At the front of a foam lance's barrel, one part must hold the foaming mesh and send the foam out between two spring blades. Distances run backward from the inner face of the barrel's 3 mm front wall. The barrel's bore is 20.6 mm there and widens by 0.022 mm per mm. The wall has a window 10.2 x 9.3 mm. The blades are 0.4 mm thick and 10 mm wide, with inner faces 8.5 mm apart; they pass forward through the window, and their roots have ears 15.1 mm wide and 2.5 mm long that must hold by themselves until the barrel goes on. The mesh, 14 mm across, lies from 5.5 to 15.5 mm. The mixing tube's 14 mm end reaches in to 16.3 with a 13.5 x 1.5 mm O-ring centred at 19.3. Service staff must be able to push the mesh out. Quantity: 20,000 yearly, in alkaline foam.

PP resists the detergent, and the shape parts in a simple two-half mould with no undercut. The cup is 20.4 mm across at the front and drafted to 20.9 at the rear, so it slides down the barrel's tapered bore and comes to rest on the front wall.

At the rear a 16.4 mm bore squeezes the O-ring by 20 %, with a lead-in at its mouth. The mesh's seat narrows slightly below 14 mm, and the springy wire gives to it. A 5 mm bore leads the foam out, and a 4 mm rod pushed through it drives the mesh out backward.

The flat-sided nose is 10 x 8.5 mm at its root and reaches 8 mm forward through the window. The blades lie on its flats, and the window keeps them there. It doesn't clamp them: the nose's draft leaves each blade up to 0.06 mm of play. The ears are wider than the window, so the blades can't slip out forward. Round the nose's root is a recess 2.5 mm deep and 17.6 mm across. The ears' corners span 17.7 mm, so they wedge in it and the blades stay put on the bench.

The model, in CadQuery:

```python
"""Foam outlet. A cup for the mesh, with a flat-sided nose on which the blades lie; their ears wedge in its rim.

z = 0 is the cup's rear end, 23 mm behind the inner face of the barrel's front wall, and z runs forward.
"""

import math
import cadquery as cq

DRAFT = 0.6
TAPER = 2 * math.tan(math.radians(DRAFT))  # change of a moulded diameter along 1 mm
SEAL_GAP = 1.2
LEAD_IN, LEAD_IN_L = 0.4, 0.7  # the 30 degree mouth of every bore that an O-ring enters
COLLAR_X = -51
BARREL_L = 78
BARREL_END_WALL = 3
BARREL_FLOOR_X = COLLAR_X - BARREL_L + BARREL_END_WALL
MESH_D, MESH_L, MESH_X = 14, 10, BARREL_FLOOR_X + 15.5
OUTLET_X, OUTLET_L, OUTLET_D, OUTLET_RIM_D, OUTLET_BORE = MESH_X + 7.5, 31, 20.4, 17.6, 5
OUTLET_SEAL_D = MESH_D + 2 * SEAL_GAP
OUTLET_SEAL_L = 5.5
BLADE_W = 10
BLADE_GAP = 8.5
EAR_L = 2.5
BLADE_X = BARREL_FLOOR_X + EAR_L


def section(points):
    """The half section of a round piece, from (diameter, z) points."""
    return cq.Workplane("XZ").polyline([(d / 2, z) for d, z in points]).close()


seat, wall, rim = OUTLET_X - MESH_X + MESH_L, OUTLET_X - BLADE_X, OUTLET_X - BARREL_FLOOR_X
cup = section([
    (0, 0), (OUTLET_D + rim * TAPER, 0), (OUTLET_D, rim), (OUTLET_RIM_D, rim), (OUTLET_RIM_D - 0.2, wall), (0, wall),
]).revolve(360, (0, 0, 0), (0, 1, 0))
nose = cq.Workplane("XY").workplane(offset=wall).rect(BLADE_W, BLADE_GAP).extrude(OUTLET_L - wall, taper=DRAFT)
bore = section([
    (0, 0), (OUTLET_SEAL_D + 2 * LEAD_IN, 0), (OUTLET_SEAL_D + 0.05, LEAD_IN_L), (OUTLET_SEAL_D - 0.05, OUTLET_SEAL_L), (MESH_D + 0.4, OUTLET_SEAL_L), (MESH_D + 0.3, seat - MESH_L),
    (MESH_D - 0.05, seat - MESH_L + 0.5), (MESH_D - 0.25, seat), (MESH_D - 2, seat), (OUTLET_BORE + 0.3, seat + 1), (OUTLET_BORE, OUTLET_L), (0, OUTLET_L),
]).revolve(360, (0, 0, 0), (0, 1, 0))

result = cup.union(nose).cut(bore)
```
